- Holds a small roller-lever switch that reports one end of a 15 mm vertical lift. Two are used, one for each end.
- Datum: the midpoint between two M3 threads, 11 apart along x, in the underside of a fixed plate.
- Switch: 19.8 x 10.2 x 6.4, two Ø2.3 holes 9.5 apart on a vertical line at x = 7.3, centred 38 below the plate. Its broad side lies 5 behind the thread line in one place and 6.5 behind it in the other, facing opposite ways.
- A moving dog presses the roller along x with a few newtons. The click point scatters by ± 0.8; the switch should end 0.7 past it and bears 1.
- The switch's lead must be tied about 22 below the plate.
- Clean room: no paint or zinc.
- 240 a year.

One angle can serve both places if the switch may sit on either face of its leg. The two faces must lie 5 and 6.5 behind the screws, which makes the sheet 1.5 thick. It is 304, laser cut and bent once, and needs no coating.

The leg is 22 wide and 54 long. The dog pushes in the plane of the leg, where the sheet is stiffest, so it needs no rib.

The foot's holes are Ø4.5 for M3 screws with washers. That lets the bracket shift ± 0.75 along x. With a switch at the far end of its scatter, the roller still ends 0.65 past the click. The bend's inside radius of 1.5 ends 3.5 from the screw line, where the edge of a 7 mm washer lies.

Two Ø2.4 holes take the switch's M2 screws. A 20 x 3.5 slot beside them, from 20 to 40 below the plate, takes the lead's tie.

The part in build123d (millimetres):

```python
"""Switch bracket."""

from build123d import *

CLEAR = {2: 2.4, 3: 3.4, 4: 4.5, 5: 5.5, 6: 6.6, 8: 9}
SHEET = 1.5
SWITCH_PITCH = 9.5
BRACKET_W, BRACKET_H, BRACKET_FOOT, BRACKET_BACK, BRACKET_SCREWS, BRACKET_SWITCH = 22, 54, 12, 6.5, 11, (7.3, -38)
BRACKET_SLOT_Z = -30
BRACKET_SLOT = (20, 3.5)
BRACKET_HOLE = 4.5  # wide, to set how far the dog presses the switch
HIGH = (Align.CENTER, Align.CENTER, Align.MAX)


def drill(d, depth):
    """A hole at each of the current places."""
    Cylinder(d / 2, depth, align=HIGH, mode=Mode.SUBTRACT)


def corners(sketch, *points):
    """The sketch's corners nearest to the points."""
    return [sketch.vertices().sort_by_distance((*p, 0))[0] for p in points]


def angle_section(plane, leg, foot, t=SHEET):
    """The section of a bent bracket: its heel at the plane's origin, the foot along x and the leg along y."""
    with BuildSketch(plane) as section:
        Polygon((0, 0), (foot, 0), (foot, t), (t, t), (t, leg), (0, leg), align=None)
        fillet(corners(section, (t, t)), t)
        fillet(corners(section, (0, 0)), 2 * t)
    return section.sketch


x, z = BRACKET_SWITCH
with BuildPart() as bracket:
    extrude(angle_section(Plane((0, -BRACKET_BACK, 0), (0, 1, 0), (-1, 0, 0)), BRACKET_H, BRACKET_FOOT), BRACKET_W / 2, both=True)
    with GridLocations(BRACKET_SCREWS, 0, 2, 1):
        drill(BRACKET_HOLE, SHEET)
    with BuildSketch(Plane.XZ.offset(BRACKET_BACK)):
        with Locations((x, z - SWITCH_PITCH / 2), (x, z + SWITCH_PITCH / 2)):
            Circle(CLEAR[2] / 2)
        with Locations((0, BRACKET_SLOT_Z)):  # for the lead's tie
            SlotOverall(*BRACKET_SLOT, rotation=90)
    extrude(amount=-SHEET, mode=Mode.SUBTRACT)

result = bracket.part
```
